Two of these fix a 4U server, one at each end, to a 19-inch rack, and back up its pull handles. Dimensions are from the case's centre plane, its mid-height and its front face.

- Rack screws, M6: 232.55 out, at heights of 38.1 and 50.8 above and below the middle. The panel ends 241.3 out and is 177 high.
- The case offers four M4 threads per side: 10.5 back at ±70, and 27 back at ±38. Steel spacers over them end 220 out.
- The rack's opening allows 225 out, including screw heads of 2.2 on washers of 0.5.
- The handle's tail lies inside the 220 plane, to 34 back.
- Load: 250 N outward on the handle, 42.5 ahead of the front face.

Rails carry the server's weight. 40,000 a year, for indoor use.

An angle does both jobs: a front plate for the rack and a leg along the case. Steel DC01 suits folding in a progressive die; the parts are tumbled and powder coated.

The side load sets the thickness. If the leg took all the bending at the front screws, 2.0 mm would see 250 x 53 / (147 x 2² / 6) = 135 MPa, just below the steel's yield of at least 140. At 1.5 mm it would be 240. Leg, washer and head add up to 4.7 mm of the 5 available.

The leg is 156 mm high and reaches 34 mm back, covering most of the handle's tail. The plate's holes are oblongs 11 mm long, which absorb scatter between racks. A third pair sits at ±61 mm. Everything is symmetrical about mid-height, so one part, turned over, serves both ends.

The model, in FreeCAD:

```python
"""Ear.

The origin lies 220 out from the case's centre plane, at mid-height, on the plate's
rear face, which is EAR_T behind the case's front face. x runs outward, z forward.
"""

import math

import FreeCAD as App
import Part
from FreeCAD import Vector

EAR_T = 2.0
M4_CLEAR = 4.5
HEIGHT = 177
MID = HEIGHT / 2
PANEL_W, EAR_X, EAR_LEG = 482.6, 220, 156
FASCIA_FIX, WALL_FIX = (10.5, 70), (27, 38)  # the ears' screws: from the front, and from the middle
EAR_HOLE_X, EAR_HOLE_L, EAR_HOLES = 233.5, 11, [(38.1, 7.5), (50.8, 8.5), (61, 7.5)]
TAIL_L = 34
BOTH = (-1, 1)

INNER_R, OUTER_R = EAR_T, 2 * EAR_T  # the fold's radii


def slot(x, y, length, high):
    """A slot along x, centred on x, y, as deep as the plate."""
    r = high / 2
    d = length / 2 - r
    a, b = Vector(x - d, y - r, 0), Vector(x + d, y - r, 0)
    c, e = Vector(x + d, y + r, 0), Vector(x - d, y + r, 0)
    wire = Part.Wire([
        Part.LineSegment(a, b).toShape(),
        Part.Arc(b, Vector(x + length / 2, y, 0), c).toShape(),
        Part.LineSegment(c, e).toShape(),
        Part.Arc(e, Vector(x - length / 2, y, 0), a).toShape(),
    ])
    return Part.Face(wire).extrude(Vector(0, 0, EAR_T))


# The face plate, with its rack slots
x0, x1 = 2 * EAR_T, PANEL_W / 2 - EAR_X
ear = Part.makeBox(x1 - x0, HEIGHT, EAR_T, Vector(x0, -MID, 0))
ear = ear.makeFillet(3, [e for e in ear.Edges if e.BoundBox.ZLength > EAR_T / 2])
for z, high in EAR_HOLES:
    for s in BOTH:
        ear = ear.cut(slot(EAR_HOLE_X - EAR_X, s * z, EAR_HOLE_L, high))

# The leg, folded back from the plate
y0 = -EAR_LEG / 2
k = math.sqrt(0.5)
p = [
    Vector(3 * EAR_T, y0, EAR_T),
    Vector(OUTER_R, y0, EAR_T),
    Vector(0, y0, EAR_T - OUTER_R),
    Vector(0, y0, EAR_T - TAIL_L),
    Vector(EAR_T, y0, EAR_T - TAIL_L),
    Vector(EAR_T, y0, -INNER_R),
    Vector(OUTER_R, y0, 0),
    Vector(3 * EAR_T, y0, 0),
]
outer_mid = Vector(OUTER_R - k * OUTER_R, y0, -INNER_R + k * OUTER_R)
inner_mid = Vector(OUTER_R - k * INNER_R, y0, -INNER_R + k * INNER_R)
profile = Part.Wire([
    Part.LineSegment(p[0], p[1]).toShape(),
    Part.Arc(p[1], outer_mid, p[2]).toShape(),
    Part.LineSegment(p[2], p[3]).toShape(),
    Part.LineSegment(p[3], p[4]).toShape(),
    Part.LineSegment(p[4], p[5]).toShape(),
    Part.Arc(p[5], inner_mid, p[6]).toShape(),
    Part.LineSegment(p[6], p[7]).toShape(),
    Part.LineSegment(p[7], p[0]).toShape(),
])
leg = Part.Face(profile).extrude(Vector(0, EAR_LEG, 0))

# The screw holes through the leg
screws = [
    Part.makeCylinder(M4_CLEAR / 2, EAR_T, Vector(0, s * z, EAR_T - y), Vector(1, 0, 0))
    for y, z in (FASCIA_FIX, WALL_FIX)
    for s in BOTH
]

result = ear.fuse(leg).cut(Part.makeCompound(screws)).removeSplitter()
Part.show(result)
```
